An elastic thigh band on an exoskeleton, 80 mm wide, doubles back through a buckle's eye and is tightened by pulling its free end. This part is sewn under the last 30 mm of that end and must hold it at any setting on the plush outer faces of band and thigh pad, against a pull of 31 N along the band, yet open by hand many times a day in sweat and lint. The band is slit lengthwise into ribs, with a gap of 1.6 mm every 9 mm, and a second such band, 50 mm wide and 1.5 mm thick, lies on it and fans out from the buckle. The yearly need is 400.

The faces that it meets are plush, so a patch of hook tape grips them anywhere. A row of snaps would hold too, but only at fixed steps, and thighs do not come in steps.

I make it as wide as the band, 80 mm, so that the end cannot curl at its edges, and 28 mm long, which stays just inside the 30 mm available. The hooks find no plush over the slits, and may miss it beside the second band's edge, where the face drops by 1.5 mm. So I count on only half of the width, less five slits: 40 − 5 × 1.6 = 32 mm. The pull then shears the hooks with 31 / (28 × 32) = 0.035 MPa, still a light load for hook tape, and leaves margin for lint.

It is cut flat by laser from 1.5 mm tape. The corners have a radius of 3 mm, because a sharp corner lifts first and scratches the hand.

CAD program (FreeCAD, mm):

```python
"""Band tab, where it lies on the closed band.

The origin is halfway along the flat bar in the buckle's eye, at the centre of the rounded edge that the band turns round; x runs from there towards the band's free end, and z away from the thigh. The hooks are on the face towards the thigh.
"""

import FreeCAD as App
import Part
from FreeCAD import Vector

BAND_T = 1.5
BAND_W = 80
BAND_TAB_L = 28
EYE_LOOP_R = 2.8

# Hook tape under the band's tail; it grips anywhere on the plush outer faces of bands and pad
corner = Vector(10, -BAND_W / 2, 2 * BAND_T - EYE_LOOP_R - BAND_T / 2)
tab = Part.makeBox(BAND_TAB_L, BAND_W, BAND_T, corner)
upright = [e for e in tab.Edges if e.BoundBox.ZLength > BAND_T / 2]

result = tab.makeFillet(3, upright)
Part.show(result)
```
